The cover over a machine's X guides has two legs, one over each rail, with the feed handwheel between them. Please design the inner wall that closes the cover toward the handwheel. Datum: the cover's upper face, at the saddle's end, in the middle.
- The cover's top, 1.52 mm steel sheet, is cut out 510 mm wide from 152 mm outward. The legs end at 352, where the top turns down round a 30 mm outside radius. The wall is welded in beneath it.
- The feed screw lies 96 mm below the datum. Its dial, 104 across, turns between 147 and 162 out, with its marks on the last 9 mm; they must be readable.
- The cover is lowered over the bare screw, at most 20 mm thick. The dial follows.
- Screw heads on a gear case reach 145 out.
- The rails' feet lie 135 below, the bed's rim 158.
- Splashes of emulsion; 60 a year.

The wall has to follow a three-sided cut-out and let a dial turn in it. A single strip of 1.52 mm DC01, laser cut and bent twice into a U, does that without a welded corner. It is powder coated with the rest of the cover.

- **Cross wall:** its outer face lies 152 mm out, on the edge of the cut-out. The dial's marks begin at 153, so all of them stay outside. They are read against a notch at the arch's top, in the middle, 1 mm wide and 5 deep, cut by the same laser. With a plain arch they would have no index, as no other fixed piece stands beside the dial. Behind the wall over 5 mm remain to the gear case's screws.
- **Opening:** 112 mm across, centred on the screw, 4 mm clear of the dial all round. It breaks through the lower edge and leaves a mouth 76 mm wide, through which the cover drops over the bare screw.
- **Legs:** they run out to 350.5 mm, and their upper corners are rounded by 28.5 mm to fit under the top's nose.
- **Lower edge:** 137 mm down, 2 mm below the rails' feet and 21 above the bed's rim.

The model, in FreeCAD:

```python
"""X cover fork. The inner wall, with an arch for the dial or another opening (y, z, diameter)."""

import FreeCAD as App
import Part
from FreeCAD import Vector

LEFT = Vector(-1, 0, 0)
SHEET = 1.52  # 16 gauge, bent at a radius of one thickness

X_SCREW_Z = 529
X_NOSE = 106
DIAL_D = 104
COVER_WALL = 46  # where the way cover's inner wall crosses the screw
DIAL_INDEX = (1, 5)  # the notch over the dial, against which its marks are read: width, depth

# Its frame: origin on the slide's end at the top face, x outward.
X_COVER_TOP, COVER_NOSE = 625, 30
length = 352
gap = 255  # half the room between its legs
bridge = X_NOSE + COVER_WALL
height = 137
screw_z = X_SCREW_Z - X_COVER_TOP


def upright_edges(shape, x):
    """The edges along z at a given x."""
    return [e for e in shape.Edges
            if e.BoundBox.ZLength > 1 and e.BoundBox.XLength < 0.01
            and e.BoundBox.YLength < 0.01 and abs(e.CenterOfMass.x - x) < 0.01]


opening = None

y, z, d = opening or (0, screw_z, DIAL_D + 8)

# the fork's outside, under the cover's top and inside its nose
back, tip = bridge - SHEET, length - SHEET
half = gap + SHEET
fork = Part.makeBox(tip - back, 2 * half, height - SHEET, Vector(back, -half, -height))
fork = fork.makeFillet(2 * SHEET, upright_edges(fork, back))
nose = [e for e in fork.Edges
        if abs(e.CenterOfMass.x - tip) < 0.01 and abs(e.CenterOfMass.z + SHEET) < 0.01]
fork = fork.makeFillet(COVER_NOSE - SHEET, nose)

# the room between its legs
room = Part.makeBox(length - bridge + 10, 2 * gap, height + 20, Vector(bridge, -gap, -height - 10))
room = room.makeFillet(SHEET, upright_edges(room, bridge))
fork = fork.cut(room)

# the arch
fork = fork.cut(Part.makeCylinder(d / 2, SHEET + 2, Vector(bridge + 1, y, z), LEFT))

# the dial's index, at the top of its arch
if opening is None:
    width, depth = DIAL_INDEX
    fork = fork.cut(Part.makeBox(SHEET + 2, width, d / 2 + depth, Vector(back - 1, y - width / 2, z)))

result = fork.removeSplitter()
Part.show(result)
```
